- An upright fin at the left tip of a tailless aircraft; with its partner it keeps the nose pointing forwards.
- Datum: the tip's leading edge, with u aft and v up, in mm.
- It sits against the flat tip face, whose chord is 76.5 and whose section is about 10 thick.
- A tongue on that face stands 3 proud, from u 14 to 40 and from v 0.7 to 4.7.
- The aircraft's span limit leaves about 6.5 outboard of the tip face.
- Side load: about 0.5 N in a full slip at 70 km/h, plus knocks in the grass and in the parcel.
- The maker's moulds do not fill free edges under 3.
- Quantity: 10,000 a year.

Area far aft steadies the aircraft best, so the fin sweeps back and ends at u 97, some 20 mm behind the tip chord. It rises to v 43 and reaches only 4.5 mm below the leading edge, which keeps it off the grass.

It is a flat plate of moulded bead foam, 6.2 mm thick at the lower front corner and 5.2 mm at the upper rear one. That stays inside the span limit and well above the 3 mm that the beads need. Foam bends in a knock and springs back. The edges are rounded by 1.7 mm.

A socket for the tongue, with 0.1 mm of play, sets position and angle by itself, so gluing needs no jig. It is 3.1 mm deep, which leaves 2.7 to 3 mm behind it, just under half the thickness. That is a floor 4.2 mm wide with thicker foam all round, not a free edge, but it is the thinnest place in the fin and the first to look at for unfilled beads in the first mouldings. The fin is moulded lying flat, with the socket facing one mould half, so no slide is needed.

CAD program (build123d, mm):

```python
"""Left winglet."""

import functools
from build123d import *

FIT = 0.1  # glue line round what is let into the foam
WINGLET = [(-3, -4.5), (71, -2), (99, 43), (57, 41), (-3, 4)]  # aft and up from the tip's leading edge
WINGLET_T, WINGLET_TOP_T = 6.2, 5.2
TONGUE, TONGUE_LENGTH = ((14, 40), (0.7, 4.7)), 3
VENT_D, VENT_HEIGHT = 4, 0.25
WINGLET_VENTS = [(86, 35), (62, 27), (72, 9), (44, 17), (20, 9)]


def block(x, y, z):
    """A box between two values on each axis."""
    return Solid.make_box(abs(x[1] - x[0]), abs(y[1] - y[0]), abs(z[1] - z[0]), Plane((min(x), min(y), min(z))))


def vent_marks(skin, spots, way):
    """The low round pips where lines along way, through the spots, meet the skin."""
    marks = []
    for spot in spots:
        start = Vector(spot) - Vector(way) * 100
        point, normal = min(skin.find_intersection_points(Axis(start, way)), key=lambda hit: (hit[0] - start).length)
        marks.append(Solid.make_cylinder(VENT_D / 2, 0.8 + VENT_HEIGHT, Plane(point - normal * 0.8, z_dir=normal)))
    return marks


def tongue(plane, play):
    (u0, u1), (v0, v1) = TONGUE
    return plane * block((u0 - play, u1 + play), (v0 - play, v1 + play), (-1, TONGUE_LENGTH + play))


@functools.cache
def winglet_skin():
    top = Vector(*WINGLET[2])
    with BuildPart() as fin:
        with BuildSketch() as outline:
            Polygon(*WINGLET, align=None)
            fillet(outline.vertices().filter_by(lambda v: v.X < 0), 4)
            fillet(outline.vertices().filter_by(lambda v: 50 < v.X < 60), 12)
            fillet(outline.vertices().filter_by(lambda v: v.X > 70), 2.2)
        extrude(amount=WINGLET_T + 1)
        thinning = top.normalized() * (WINGLET_T - WINGLET_TOP_T) / top.length
        split(bisect_by=Plane((0, 0, WINGLET_T), z_dir=thinning + Vector(0, 0, 1)), keep=Keep.BOTTOM)
        fillet([e for face in fin.faces().sort_by(SortBy.AREA)[-2:] for e in face.edges()], 1.7)
        plain = fin.part
        for way in (1, -1):
            add(vent_marks(plain, [(u, v, 0) for u, v in WINGLET_VENTS if way < 0 or v > 12], (0, 0, way)))
    return fin.part


with BuildPart() as fin:
    add(winglet_skin())
    add(tongue(Plane.XY, FIT), mode=Mode.SUBTRACT)

result = fin.part
```
